Inside a balanced arm a spring pulls on two short links through a rod. You design the rod's hub end; 120 a year.

Datum: the arm's hub axis, x outward along the arm. The links hang on an 8 mm cross pin, one on each side, with 13.4 mm between their inner faces. As the arm moves and its balance is set, the pin travels from x = 56 to x = 88. A fixed plastic sleeve with a 14.1 mm bore, from x = 103 to x = 200, guides the part. Beyond it, an M8 threaded rod carries on to the spring.

Pull is up to 810 N. The links stand at an angle, so they also push the pin sideways with up to 300 N. Motion is slow, by hand, and greased. Any sticking is felt by the surgeon.

The side force decides this part. With the pin at x = 56 it stands 47 mm outside the sleeve, and nearly 290 N there makes 13.5 N m. The M8 rod alone would see about 500 MPa at its thread root. A 14 mm shank sees 50.

So I turn it from 303 stainless with a 14 mm shank that ends 125 mm from the pin. At the innermost position 78 mm of it is still in the sleeve, more than five diameters, which keeps it from cocking and sticking.

The head is 18 mm round with two milled flats, 13.2 mm apart, so the links pass with 0.1 mm each side. It ends 14 mm beyond the pin: at x = 88 that leaves about 1 mm to the sleeve. The eye is reamed to 8 mm. An M8 thread 18 mm deep in the far end takes the rod.

CAD program (CadQuery, mm):

```python
"""Clevis. The spring rod's eye; its shank runs greased in the guide sleeve. The origin is the middle of the cross pin, not the hub axis, and z runs outward along the arm."""

import cadquery as cq

LINK_Y = 6.7
LINK_EYE = 8
CLEVIS_D = 14
CLEVIS_HEAD = 14
CLEVIS_TO = 125
PITCH = 1.25  # M8

# The head
clevis = (
    cq.Workplane("XY", origin=(0, 0, -LINK_EYE - 1))
    .circle(18 / 2)
    .extrude(LINK_EYE + 1 + CLEVIS_HEAD)
    .faces("<Z").edges().chamfer(3)
    .faces(">Z").edges().chamfer(0.5)
)

# The shank
shank = (
    cq.Workplane("XY", origin=(0, 0, CLEVIS_HEAD))
    .circle(CLEVIS_D / 2)
    .extrude(CLEVIS_TO - CLEVIS_HEAD)
    .faces(">Z").edges().chamfer(1)
)
clevis = clevis.union(shank)

# The flats of the head
flat = LINK_Y - 0.1
flats = (
    cq.Workplane("XY", origin=(0, 0, -LINK_EYE - 1))
    .pushPoints([(0, -(flat + 10) / 2), (0, (flat + 10) / 2)])
    .rect(20, 10 - flat)
    .extrude(LINK_EYE + 1 + CLEVIS_HEAD)
)
clevis = clevis.cut(flats)

# M8, 18 deep. A blind one is drilled three pitches deeper than its thread.
clevis = (
    clevis.copyWorkplane(cq.Workplane("XY", origin=(0, 0, CLEVIS_TO)))
    .pushPoints([(0, 0)])
    .cboreHole(6.8, 8, 18, 18 + 3 * PITCH)
)

# The eye: H7, with a lead-in
clevis = (
    clevis.copyWorkplane(cq.Workplane("ZX", origin=(0, flat, 0)))
    .pushPoints([(0, 0)])
    .cskHole(8, 8 + 2 * 0.3, 90)
)

result = clevis
```
